- Covers a motor's encoder against coolant (IP65) and carries the feedback socket on top.
- Datum: the cover's gasket face, z = 0, plus toward the motor. The motor's rear face, flat to 63 from the axis on all four sides but for a 9.5 screw recess at (57.5, 35) and each quarter turn, is at z = 0.8, with a 1 mm gasket between, to be squeezed to 0.8.
- Centring ring on the motor: 83.9 diameter, 3.5 high.
- Threads: M4, 9.8 deep, at (42.5, 26) and each quarter turn; screws M4 x 20.
- Inside: a bracket 82 across near the mouth; the encoder, 48 across, with its plug back to z = -40.4; a cable loop back to z = -54.4.
- Socket: flange 46 square and 4 thick, four M3 x 12 at 36.5 spacing with 1.3 of washers under each head, a 24 mm insert whose pins hang 7.5 below the flange. It needs its own 1 mm gasket and an earth path.
- Room: 85 behind the datum; sides and underside within 65 of the axis.
- 6,000 needed yearly.

A thin closed cup with a pedestal on one side is a shape for pressure die casting, in A380. Draft is 0.8° outside and 1.4° inside. The cup is 89 mm across, with a wall of about 3 mm. It is 59 mm long with a 3 mm end, so the cable loop just clears.

An 84 mm seat, 4 mm deep, is milled to fit the centring ring. Round each cover screw an 8 mm bare foot stands 0.8 mm proud. It stops the gasket at a fifth of squeeze and earths the cover. Four 6 mm feet do the same under the socket.

The pedestal is 47 mm wide and 64.3 mm high from the axis. Its pocket is 30 mm wide, so the M3 threads at 36.5 mm spacing fall in solid side walls and stay blind. Ribs run along the other three sides, and cored holes thin the heavy places of the base.

The model, in CadQuery:

```python
"""Encoder cover. z = 0 is the face that lies on the gasket."""

import math
import cadquery as cq

FRAME = 130
LEAD_IN = 0.5
STOCK = 0.5
DRAFT_OUT, DRAFT_IN = 0.8, 2.5
CAST_R = 1
CLEAR = {3: 3.4, 4: 4.5, 5: 5.5}
PITCH = {3: 0.5, 4: 0.7, 5: 0.8, 6: 1}
DRILL_POINT = 140
GASKET_FITTED = 0.8
COVER_L, CUP_D, CUP_R = 59, 89, 3
CUP_BORE, CUP_END, COVER_DRAFT_IN = 83.4, 3, 1.4
COVER_SEAT_D, COVER_SEAT_L = 84, 4
COVER_BASE_T, COVER_BASE_D = 9.7, 94
ARM_W, ARM_REACH = 64, 48
PAD_L, COVER_BLEND = 47.7, 0.8
COVER_RIBS = [(-32, -29.4), (-24.7, -21.8), (-17.7, -14.8), (-10.7, 10.7), (15.1, 18)]  # across each side
COVER_CORES, COVER_CORE_D = [(41.5, -26), (43.4, -18.5), (43.4, 18.5)], 4
COVER_SCREW = (42.5, 26)
COVER_FOOT_D = 8  # round each screw, through the gasket
COVER_STOCK = GASKET_FITTED + STOCK
PEDESTAL_W, PEDESTAL_TOP = 47, 64.3
PEDESTAL_ROOF, PEDESTAL_POCKET, COVER_WALL = 5, 30, 3.5
SOCKET_T = 4
SOCKET_SCREWS = 36.5
SOCKET_FOOT_D = 6  # round each of the socket's screws, through its gasket
SOCKET_HOLE = 25
SOCKET_THREAD = 7
SOCKET_DRILL = 8.5


def tan(degrees):
    return math.tan(math.radians(degrees))


def turned(point, degrees):
    c, s = math.cos(math.radians(degrees)), math.sin(math.radians(degrees))
    return (point[0] * c - point[1] * s, point[0] * s + point[1] * c)


def ring_of(point, count=4):
    return [turned(point, 360 * k / count) for k in range(count)]


def corners(along, across):
    return [(along / 2, across / 2), (-along / 2, across / 2), (-along / 2, -across / 2), (along / 2, -across / 2)]


COVER_HOLES = ring_of(COVER_SCREW)
SOCKET_HOLES = corners(SOCKET_SCREWS, SOCKET_SCREWS)


def revolved(points):
    """A half section in (radius, z), revolved about the z axis."""
    return cq.Workplane("XZ").polyline(points).close().revolve(360, (0, 0, 0), (0, 1, 0))


def placed(tool, points):
    """A copy of the tool at each point."""
    shape = tool.val()
    return cq.Workplane("XY").pushPoints(points).eachpoint(lambda at: shape.moved(at))


def rounded(sketch, radius, chosen):
    """The sketch's face, with the corners rounded whose distance from the axis is chosen."""
    (face,) = sketch.clean()
    return face.fillet2D(radius, [v for v in face.Vertices() if chosen(v.Center().Length)])


def drafted(face, depth, draft):
    """A face laid on top of the stock and drawn down to a depth, narrowing by the draft."""
    top = face.outerWire()
    (bottom,) = top.offset2D(-depth * tan(draft), "intersection")
    return cq.Workplane(
        obj=cq.Solid.makeLoft(
            [top.translate(cq.Vector(0, 0, COVER_STOCK)), bottom.translate(cq.Vector(0, 0, COVER_STOCK - depth))]
        )
    )


def tapped_hole(d, thread, drill):
    """A blind hole down from z = 0: the thread at its major diameter, then the tap's drill and its point."""
    core = (d - PITCH[d]) / 2
    return revolved([(0, 0), (d / 2, 0), (d / 2, -thread), (core, -thread), (core, -drill), (0, -drill - core / tan(DRILL_POINT / 2))])


def core_pin(d, top, bottom):
    """A tapered pin of the die, d across at its root, which lies at top."""
    return revolved([(0, top), (d / 2, top), (d / 2 - abs(top - bottom) * tan(DRAFT_IN), bottom), (0, bottom)])


def cover_base():
    base = cq.Sketch().circle(COVER_BASE_D / 2).rect(2 * ARM_REACH, ARM_W).rect(ARM_W, 2 * ARM_REACH)
    return rounded(base, 1.5, lambda r: r > COVER_BASE_D / 2 + 1)


def pedestal_pocket():
    """The way from the cup up to the encoder's receptacle, and the room in the shoulder beside it."""
    length = PEDESTAL_TOP - PEDESTAL_ROOF
    room_w, room_l = ARM_W / 2 - COVER_WALL, ARM_REACH - COVER_WALL
    pocket = (
        cq.Sketch()
        .push([(0, length / 2)])
        .rect(PEDESTAL_POCKET, length)
        .push([(room_w / 2, room_l / 2)])
        .rect(room_w, room_l)
    )
    return rounded(pocket, 2.5, lambda r: True)


def cover_section():
    """The cup with its ribs and a plain pad on three sides; on top the ribs are one block, which carries the pedestal."""
    section = cq.Sketch().circle(CUP_D / 2)
    for side in (0, 180, 270):
        for start, end in COVER_RIBS:
            section.push([turned((ARM_REACH * 3 / 4, (start + end) / 2), side)]).rect(ARM_REACH / 2, end - start, side)
    left, right = -COVER_RIBS[-1][1], ARM_W / 2
    section.push([((left + right) / 2, ARM_REACH * 3 / 4)]).rect(right - left, ARM_REACH / 2)
    low, high = ARM_REACH - 1, PEDESTAL_TOP + GASKET_FITTED + 2 * STOCK
    section.push([(0, (low + high) / 2)]).rect(PEDESTAL_W, high - low)
    return rounded(section, CAST_R, lambda r: abs(r - CUP_D / 2) < 0.01)


def on_flank(edge):
    """Whether an edge lies in the outer face of the cover's ribs."""
    at = edge.positionAt(0.5)
    return abs(max(abs(at.x), abs(at.y)) - ARM_REACH + (COVER_STOCK - at.z) * tan(DRAFT_OUT)) < 0.02


def cover_casting():
    out, inn = tan(DRAFT_OUT), tan(COVER_DRAFT_IN)
    casting = (
        revolved([(0, -PAD_L), (CUP_D / 2 - (PAD_L + COVER_STOCK) * out, -PAD_L), (CUP_D / 2 - (COVER_L + COVER_STOCK) * out, -COVER_L), (0, -COVER_L)])
        .edges("<Z")
        .fillet(CUP_R)
        .union(drafted(cover_section(), PAD_L + COVER_STOCK, DRAFT_OUT))
        .union(drafted(cover_base(), COVER_BASE_T + COVER_STOCK, DRAFT_OUT))
    )
    # blends at the ends of the ribs and of the grooves between them
    casting = casting.edges().filter(lambda e: abs(e.Center().z + PAD_L) < 0.01 and on_flank(e)).fillet(COVER_BLEND)
    casting = (
        casting.faces()
        .filter(lambda f: abs(f.Center().z + COVER_BASE_T) < 0.01 and f.Area() < 100)
        .edges()
        .filter(lambda e: not on_flank(e))
        .fillet(COVER_BLEND)
    )
    # cored: the screw holes, and the thick places of the base
    casting = casting.cut(placed(core_pin(CLEAR[4] - STOCK, COVER_STOCK, -COVER_BASE_T), COVER_HOLES))
    cores = [turned(at, side) for at in COVER_CORES for side in (0, 180, 270)]
    casting = casting.cut(placed(core_pin(COVER_CORE_D, COVER_STOCK, COVER_WALL - COVER_BASE_T), cores))
    # hollowed from the open end
    deep = COVER_L - CUP_END
    bore = revolved([(0, 4), (CUP_BORE / 2 + 4 * inn, 4), (CUP_BORE / 2 - deep * inn, -deep), (0, -deep)]).edges("<Z").fillet(2)
    return casting.cut(bore).cut(drafted(pedestal_pocket(), PAD_L + COVER_STOCK - COVER_WALL, COVER_DRAFT_IN))


def socket_seat():
    """What the mill takes off above a receptacle's gasket face, z = 0: all but four feet, which it drills and taps."""
    feet = cq.Workplane("XY").pushPoints(SOCKET_HOLES).circle(SOCKET_FOOT_D / 2).extrude(GASKET_FITTED)
    hole = tapped_hole(3, SOCKET_THREAD + GASKET_FITTED, SOCKET_DRILL + GASKET_FITTED).translate((0, 0, GASKET_FITTED))
    return (
        cq.Workplane("XY")
        .box(FRAME, FRAME, SOCKET_T, centered=(True, True, False))
        .cut(feet)
        .union(placed(hole, SOCKET_HOLES))
    )


seat = COVER_SEAT_D / 2
roof = cq.Plane(origin=(0, PEDESTAL_TOP, -PAD_L / 2), xDir=(0, 0, 1), normal=(0, 1, 0))

above_feet = cq.Workplane("XY", origin=(0, 0, GASKET_FITTED)).circle(FRAME).extrude(COVER_STOCK)
round_feet = (
    cq.Workplane("XY")
    .circle(FRAME)
    .pushPoints(COVER_HOLES)
    .circle(COVER_FOOT_D / 2)
    .extrude(COVER_STOCK)
)
screw_holes = (
    cq.Workplane("XY", origin=(0, 0, COVER_STOCK))
    .pushPoints(COVER_HOLES)
    .circle(CLEAR[4] / 2)
    .extrude(-(COVER_STOCK + COVER_BASE_T + 1))
)

cover = (
    cover_casting()
    .cut(above_feet)
    .cut(round_feet)
    .cut(revolved([(0, 0), (seat + LEAD_IN, 0), (seat, -LEAD_IN), (seat, -COVER_SEAT_L), (0, -COVER_SEAT_L)]))
    .cut(screw_holes)
    .cut(cq.Workplane(roof).circle(SOCKET_HOLE / 2).extrude(-2 * PEDESTAL_ROOF))
    .cut(socket_seat().val().moved(roof.location))
)

result = cover
```
